Design the corner leg of a floor-standing cabinet that carries a coil winding machine. Heights are from the floor.

- A foot plate, 100 x 50, closes the lower end at 140. A cap plate of the same size closes the upper end at 770. Both seal their ends and are drilled only once they are in place.
- The cabinet is 1200 wide, and its front and rear openings are 1000 wide.
- Rails 50 deep meet the leg's inner side. Their front and rear faces must lie flush with it, because a flat cover laps over the rear legs and rails.
- One of the wide faces looks into the cabinet.
- The machine weighs 480 kg. On an uneven floor two diagonal legs may carry all of it, about 2400 N each.
- It stands in a dry factory hall, in plain view.
- 480 are needed a year.

The plates and the openings settle the outline, so the leg is a rectangular tube, 100 x 50 and 630 long. S235 tube welds readily and needs only a saw cut at each end and one drilled hole. It is powder coated with the finished cabinet.

The wall is 2.5. That leaves about 704 mm² at the weakest section, where the vent is, and 2400 N / 704 mm² = 3.4 MPa. The load therefore doesn't decide the wall.

With a plate welded on each end, the tube would be airtight. Air heated by the last weld would then blow out through the molten metal. A 3.5 vent, 252 above the lower end, lets it escape. It lies in a wide face, which is turned into the cabinet, so it can't be seen from outside.

CAD program (FreeCAD, mm):

```python
"""Leg. z = 0 is its lower end, 140 above the floor; its +y face looks into the cabinet."""

import FreeCAD as App
import Part
from FreeCAD import Vector


def pm(size, middle=0):
    return (middle - size, middle + size)


FRONT = Vector(0, -1, 0)
TABLE_Z = 800
TABLE_T = 20
UNDER_Z = TABLE_Z - TABLE_T
LEG_Z = 120
LEG_W = 100
TUBE = 50
FOOT_PLATE_T = 20
CAP_PLATE_T = 10


def rounded(xs, ys, zs, radius):
    """A block with round upright corners."""
    height = zs[1] - zs[0]
    block = Part.makeBox(xs[1] - xs[0], ys[1] - ys[0], height, Vector(xs[0], ys[0], zs[0]))
    upright = [e for e in block.Edges if e.BoundBox.ZLength > height / 2]
    return block.makeFillet(radius, upright)


def tube(width, depth, zs, wall=2.5):
    """Rectangular steel tube along z."""
    outside = rounded(pm(width / 2), pm(depth / 2), zs, 4)
    inside = rounded(pm(width / 2 - wall), pm(depth / 2 - wall), zs, 4 - wall)
    return outside.cut(inside)


width = LEG_W
depth = TUBE
length = UNDER_Z - CAP_PLATE_T - LEG_Z - FOOT_PLATE_T
wall = 2.5

piece = tube(width, depth, (0, length), wall)
piece = piece.cut(Part.makeCylinder(3.5 / 2, wall, Vector(0, depth / 2, 0.4 * length), FRONT))

result = piece
Part.show(result)
```
